A robot's elbow servo drives its reducer through one pair of spur gears, and we need the gear on the motor, 100 a year. Measured from the motor's flange face, the shaft is 22 mm in diameter and ends at 32 mm, with a shoulder at 4 mm and a key 6 mm wide, standing 2.5 mm proud, from 6 to 31 mm; the mating wheel has 68 teeth of module 1.5 and 20° pressure angle, lies 72 mm off the shaft's axis and spans 16 to 31 mm. The gear runs in grease in a 48 mm bore that ends 34 mm from the flange, at up to 6,000 rpm, with 3.2 N m continuous and about 9 N m peak in both directions.

The centre distance fixes the tooth count: 2 x 72 / 1.5 - 68 = 28. The tip diameter is then 45 mm, which leaves 1.5 mm all round in the bore.

A 12 mm hub fills the space between the shaft's shoulder and the wheel. The 16 mm of teeth start level with the wheel and pass its far side by 1 mm, so the wheel's full width works. The gear ends flush with the shaft, 2 mm short of the bore's end.

The key takes the torque. An M4 set screw in the hub, a quarter turn from the key, holds the gear against the shoulder.

At 9 N m the tooth force is 9 / 0.021 = 429 N, and root bending is about 429 / (15 x 1.5 x 0.35) = 54 MPa. The load is light, but speed and reversals wear the flanks, so 16MnCr5 is hobbed, case hardened and ground. Teeth are thinned by 0.12 mm for backlash.

The part in build123d (millimetres):

```python
"""J3 pinion. z = 0 is the hub's end, which stands on the shaft's shoulder, 4 mm from the motor's flange face; z points toward the shaft's end."""

import math
from dataclasses import dataclass
from build123d import *

LEAD_IN = 0.6  # chamfer at the mouth of a seat
PITCH = {3: 0.5, 4: 0.7, 5: 0.8, 6: 1, 8: 1.25, 10: 1.5, 12: 1.75, 16: 2, 20: 2.5, 24: 1.5}
KEYS = {12: (4, 1.5), 22: (6, 2.5)}  # DIN 6885 by shaft: width, height above the shaft
GEARS = {"J1": (2, 96, 24), "J3": (1.5, 68, 28), "J4": (1, 54, 30)}  # module, wheel, pinion
BACKLASH = 0.08  # a module, on each wheel
PINIONS = {"J1": (22, 36, 23, 20), "J3": (22, 36, 12, 16), "J4": (12, 24, 9, 10)}  # bore, hub, hub length, width
X, Y, Z = Vector(1, 0, 0), Vector(0, 1, 0), Vector(0, 0, 1)


def at(origin, z=Z, x=None):
    """A place whose z axis points along z."""
    z = Vector(z).normalized()
    return Location(Plane(Vector(origin), x_dir=x if x is not None else Y if abs(z.X) > 0.99 else X - z * z.X, z_dir=z))


def polar(r, degrees):
    return r * math.cos(math.radians(degrees)), r * math.sin(math.radians(degrees))


def block(x, y, z):
    return Solid.make_box(x[1] - x[0], y[1] - y[0], z[1] - z[0], Plane((x[0], y[0], z[0])))


def rod(d, z0, z1, place=Pos()):
    return place * Solid.make_cylinder(d / 2, z1 - z0, Plane((0, 0, z0)))


def turned(profile):
    """A body of revolution about z; a third number rounds that corner."""
    with BuildPart() as part:
        with BuildSketch(Plane.XZ) as outline:
            Polygon(*[point[:2] for point in profile], align=None)
            for r, z, radius in (point for point in profile if len(point) > 2):
                fillet(outline.vertices().sort_by_distance((r, z, 0))[0], radius)
        revolve(axis=Axis.Z)
    return part.part.solid()


@dataclass
class Holes:
    """Like holes. Each place lies on the finished face, its z axis pointing out; the tool starts lead above it.
    kind: drill, pin (blind, with the drill's point), ream, tap (blind), tap through, spot (flat bottom) or seat (milled, with a lead-in unless plain)."""
    what: str
    kind: str
    d: float
    depth: float
    places: list
    lead: float = 0.0
    cored: float = 0.0  # the hole that is there before
    plain: bool = False
    bored: bool = False  # finished with a boring head
    mouth: float = 0.0  # chamfer of a drilled hole

    def cutter(self):
        r, top = self.d / 2, self.lead
        if self.kind == "tap":
            core, end = (self.d - PITCH[self.d]) / 2, -self.depth - 3 * PITCH[self.d]
            return turned([(0, top), (r, top), (r, -self.depth), (core, -self.depth), (core, end), (0, end - core * math.tan(math.radians(20)))])
        if self.kind == "seat" and not self.plain:
            mouth = [(r + LEAD_IN, top)] if top else []
            return turned([(0, top), *mouth, (r + LEAD_IN, 0), (r, -LEAD_IN), (r, -self.depth), (0, -self.depth)])
        if self.kind == "pin":
            return turned([(0, top), (r, top), (r, -self.depth), (0, -self.depth - 0.3 * self.d)])
        if self.mouth:
            return turned([(0, 0), (r + self.mouth, 0), (r, -self.mouth), (r, -self.depth), (0, -self.depth)])
        return rod(self.d, -self.depth, top)


def cutters(holes):
    return [place * tool for group in holes for tool in [group.cutter()] for place in group.places]


def machine(holes):
    """Cuts the holes from the part that is being built."""
    add(cutters(holes), mode=Mode.SUBTRACT, clean=False)


def keyed(d, z0, z1, key=None, play=0.0):
    """A shaft along z, with its key on +x from key[0] to key[1]; with play, the bore that takes it."""
    width, high = KEYS[d]
    shaft = rod(d + play, z0, z1)
    return shaft.fuse(block((0, d / 2 + high + 10 * play), (-(width + play) / 2, (width + play) / 2), key or (z0, z1))).solid()


def half_tooth(module, teeth, r):
    """Half the angle that an involute tooth takes at radius r."""
    involute = lambda a: math.tan(a) - a
    base = module * teeth / 2 * math.cos(math.radians(20))
    return (math.pi / 2 - BACKLASH) / teeth + involute(math.radians(20)) - involute(math.acos(min(base / r, 1)))


def toothed(module, teeth, z0, z1):
    root, tip = module * (teeth / 2 - 1.25), module * (teeth / 2 + 1)
    start = max(root, module * teeth / 2 * math.cos(math.radians(20)))
    on = lambda k, side, r: Vector(*polar(r, 360 * k / teeth + side * math.degrees(half_tooth(module, teeth, r))), z0)
    edges = []
    for k in range(teeth):
        edges += [Edge.make_three_point_arc(*(on(k, side, r) for r in (start, (start + tip) / 2, tip))) for side in (-1, 1)]
        edges += [Edge.make_line(on(k, -1, tip), on(k, 1, tip)), Edge.make_line(on(k, 1, root), on(k + 1, -1, root))]
        edges += [Edge.make_line(on(k, side, root), on(k, side, start)) for side in (-1, 1) if start > root]
    return Solid.extrude(Face(Wire.combine(edges)[0]), (0, 0, z1 - z0))


def pinion_holes(axis):
    bore, hub, long, _ = PINIONS[axis]
    return [Holes("set screw", "tap through", 4, (hub - bore) / 2 + 1, [at((0, hub / 2, long / 2), Y)])]


axis = "J3"

(module, _, teeth), (bore, hub, long, width) = GEARS[axis], PINIONS[axis]
with BuildPart() as gear:
    add(toothed(module, teeth, long, long + width))
    add(turned([(0, 0), (hub / 2 - 0.5, 0), (hub / 2, 0.5), (hub / 2, long), (0, long)]))
    add([keyed(bore, 0, long + width, play=0.02), Solid.make_cone(bore / 2 + 0.51, bore / 2 + 0.01, 0.5)], mode=Mode.SUBTRACT)
    machine(pinion_holes(axis))

result = gear.part
```
